This plate closes the right end of a granulator's cutting chamber. From the rotor's axis: x outward from mid-machine, v back along the hopper's split, w toward the hopper (mm).

- Two knife beams end at x = 151; a shimmed stand begins at x = 180.5.
- Beam screws M16: v = ±160, ±196, w = -30. A jam puts 20 kN on one beam, along w at its knife's edge, v = ±130; half of it comes here.
- Stand screws M16: v = -70, 70, 195, w = -140.
- Bearing housing: spigot 110, six M12 on 165.
- Rotor disc 268, x = 151.5 to 159.5; chips must not get behind it.
- Shafts of 18 at (255, 40) and (190, -85).
- The hopper shuts at w = 40 and must seat at the front first. Its arch has a radius of 152, with a 3 mm sponge strip inside.
- A 14 mm locking bolt with an O-ring slides 112 from the axis, 30 degrees round from w toward the front. Its guide screw is an M8 at (-33.5, 110).
- The outer face also carries the hopper's limit switch, M4 at (170, 12) and (190, 12), its magnetic switch, M4 at (-196, 5) and (-174, 5), and two cable clips, M5 at (±120, -75).
- Eye bolts M12 in the top edge, at v = ±207, lift the cutter unit.
- 150 yearly.

Everything that locates the rotor against the knives meets here, so the wall is 28 mm S355, plasma-cut, milled all over and drilled in one jig.

The thickness leaves 1.5 for shims. It also gives full M16 threads for the stand, and 11 mm of steel under the beam screws' heads, which sit in counterbores 17 deep.

Screws alone could slip in a jam. Each beam end therefore gets two 10 mm dowels, their holes reamed through wall and beam together. The knife's edge lies 13 inside the nearer dowel, and the two are 70 apart, so the nearer one takes 10 x 83 / 70 = 11.9 kN over 78.5 mm², 151 MPa. Even a soft steel pin of 400 MPa tensile strength shears only at about 240, so it holds.

A recess of 270 x 10 lets the rotor disc run 0.5 below the inner face, so chips meet an edge with 1 mm of play.

The top is a hump of radius 150, which squeezes the sponge strip from 3 to 2. Behind it the split face lies 0.5 lower, so the hopper seats at the front.

The bolt's bore opens with a rounded 20 degree cone that lets the O-ring in uncut.

CAD program (OpenSCAD, mm):

```openscad
// Right end wall.

$fn = 96;
eps = 0.01;

CLEAR_16 = 17.5;  // ISO 273 clearance hole
SINK_16 = 26;  // DIN 974 counterbore
SIDES = [-1, 1];

SENSOR = [36, 26, 13];
SENSOR_GAP = 3;
DISC_D = 268;
DISC_THICK = 8;
RECESS_D = DISC_D + 2;
RECESS_DEPTH = DISC_THICK + 2;
BOLT_D = 14;
BOLT_R = 112;
BOLT_STEPS = 12;
BOLT_GUIDE_Y = 26;
// ISO 3601-2: the ring enters its bore through a cone with rounded edges
LEAD_IN = 1.5;
LEAD_IN_ANGLE = 20;
LEAD_IN_ROUND = 0.3;
// half width between the end walls, and their thickness
CHAMBER = 151;
END_WALL = 28;
OUTSIDE = CHAMBER + END_WALL;
HOUSING_V = 225;
SPLIT_W = 40;
FOOT_W = -165;
HUMP_R = 150;
HUMP_RELIEF = 13;
SEAT_PLAY = 0.5;  // behind the hump the wall stands clear of the hopper, so that it seats at the front first
BEAM_SCREW_V = [160, 196];
BEAM_SCREW_W = -30;
BEAM_SCREW_SINK = 17;
// two in each end keep a beam from twisting under a blow
BEAM_DOWEL_V = [143, 213];
BEAM_DOWEL_W = -45;
DOWEL_D = 10;
EYE_BOLT_V = 207;
HOPPER_SWITCH_V = 180;
STAND_SCREW_V = [-70, 70, 195];
STAND_SCREW_W = -140;
HINGE_D = 18;
HINGE_EAR = 22;
HOPPER_PIVOT = [255, SPLIT_W];
BOX_PIVOT = [190, -85];
BEARING_D = 110;
FLANGE_CIRCLE = 165;
HOPPER_SENSOR_V = -185;

function xy(p) = [p.x, p.y];
function unit(v) = v / norm(v);

// The arc of radius r that rounds corner p between its neighbours a and b.
function corner(a, p, b, r) =
    let (
        u = unit(a - p),
        v = unit(b - p),
        half = acos(u * v) / 2,
        t = r / tan(half),
        c = p + unit(u + v) * r / sin(half),
        from = p + u * t - c,
        to = p + v * t - c,
        start = atan2(from.y, from.x),
        sweep = (atan2(to.y, to.x) - start + 540) % 360 - 180,
        steps = max(4, ceil(abs(sweep) * $fn / 360))
    )
    [for (i = [0 : steps]) c + r * [cos(start + sweep * i / steps), sin(start + sweep * i / steps)]];

// Corners (u, v) or (u, v, radius).
function outline(points) =
    let (n = len(points))
    [for (i = [0 : n - 1])
        each len(points[i]) == 3
            ? corner(xy(points[(i + n - 1) % n]), xy(points[i]), xy(points[(i + 1) % n]), points[i][2])
            : [points[i]]];

// A sketch in (y, z), from x0 to x1.
module extrude_x(x0, x1) {
    translate([x0, 0, 0])
        rotate([90, 0, 90])
            linear_extrude(x1 - x0)
                children();
}

// A place on the outer face, its z axis pointing out of the wall.
module on_face(v, w) {
    translate([OUTSIDE, v, w])
        rotate([0, 90, 0])
            children();
}

module drill(d, depth) {
    translate([0, 0, -depth])
        cylinder(d = d, h = depth + eps);
}

module drill_through(d) {
    drill(d, END_WALL + eps);
}

// The relief on each side of the hump, which clears the corners of the hopper's seats.
module hump_reliefs() {
    for (side = SIDES)
        translate([side * sqrt(pow(HUMP_R, 2) - pow(SPLIT_W, 2)), SPLIT_W])
            rotate(90 - 40 * side)
                translate([HUMP_RELIEF / 2 - 0.5, 0])
                    circle(d = HUMP_RELIEF);
}

module end_wall_outline() {
    ear_v = HOPPER_PIVOT.x;
    ear_w = HOPPER_PIVOT.y;
    difference() {
        union() {
            polygon(outline([
                [-HOUSING_V, SPLIT_W, 2],
                [-HOUSING_V, FOOT_W + 55, 5],
                [55 - HOUSING_V, FOOT_W, 5],
                [HOUSING_V, FOOT_W, 5],
                [HOUSING_V, -30, 20],
                [ear_v + HINGE_EAR, 22, 20],
                [ear_v + HINGE_EAR, ear_w + HINGE_EAR, HINGE_EAR - 1],
                [ear_v - HINGE_EAR + 6, ear_w + HINGE_EAR, 16],
                [ear_v - HINGE_EAR, SPLIT_W - SEAT_PLAY, 8],
                [0, SPLIT_W - SEAT_PLAY],
                [0, SPLIT_W]
            ]));
            circle(HUMP_R, $fn = 360);
        }
        hump_reliefs();
    }
}

// The bore for the rotor bolt, with its rounded lead-in.
module bolt_bore() {
    r = BOLT_D / 2;
    rim = [r + LEAD_IN * tan(LEAD_IN_ANGLE), 0];
    neck = [r, -LEAD_IN];
    mouth = concat(
        corner([BOLT_D, 0], rim, neck, LEAD_IN_ROUND),
        corner(rim, neck, [r, -END_WALL], LEAD_IN_ROUND)
    );
    rotate_extrude()
        polygon([
            [0, 1],
            [mouth[0].x, 1],
            each mouth,
            [r, -END_WALL - eps],
            [0, -END_WALL - eps]
        ]);
}

difference() {
    extrude_x(CHAMBER, OUTSIDE)
        end_wall_outline();

    extrude_x(CHAMBER - eps, OUTSIDE + eps) {
        circle(d = BEARING_D, $fn = 180);
        for (pivot = [HOPPER_PIVOT, BOX_PIVOT])
            translate(pivot)
                circle(d = HINGE_D);
    }
    extrude_x(CHAMBER - eps, CHAMBER + RECESS_DEPTH)
        circle(d = RECESS_D, $fn = 360);

    // bearing flange
    on_face(0, 0)
        for (k = [0 : 5])
            rotate(60 * k)
                translate([FLANGE_CIRCLE / 2, 0, 0])
                    drill_through(12);

    // stand
    for (v = STAND_SCREW_V)
        on_face(v, STAND_SCREW_W)
            drill_through(16);

    // beams
    for (end = SIDES) {
        for (v = BEAM_SCREW_V)
            on_face(end * v, BEAM_SCREW_W) {
                drill_through(CLEAR_16);
                drill(SINK_16, BEAM_SCREW_SINK);
            }
        for (v = BEAM_DOWEL_V)
            on_face(end * v, BEAM_DOWEL_W)
                drill_through(DOWEL_D);
    }

    // for DIN 580 eye bolts, which lift the cutter unit
    for (end = SIDES)
        translate([(CHAMBER + OUTSIDE) / 2, end * EYE_BOLT_V, SPLIT_W])
            drill(12, 28);

    // hopper switch
    for (y = [-10, 10])
        on_face(HOPPER_SWITCH_V + y, SPLIT_W - 28)
            drill(4, 14);

    // hopper sensor
    for (side = SIDES)
        on_face(HOPPER_SENSOR_V + side * 11, SPLIT_W - SENSOR[2] - SENSOR_GAP - 19)
            drill(4, 12);

    // clips
    for (side = SIDES)
        on_face(side * 120, -75)
            drill(5, 12);

    // rotor bolt and the screw of its guide
    rotate([360 / BOLT_STEPS, 0, 0]) {
        on_face(0, BOLT_R)
            bolt_bore();
        on_face(BOLT_GUIDE_Y, BOLT_R)
            drill_through(8);
    }
}
```
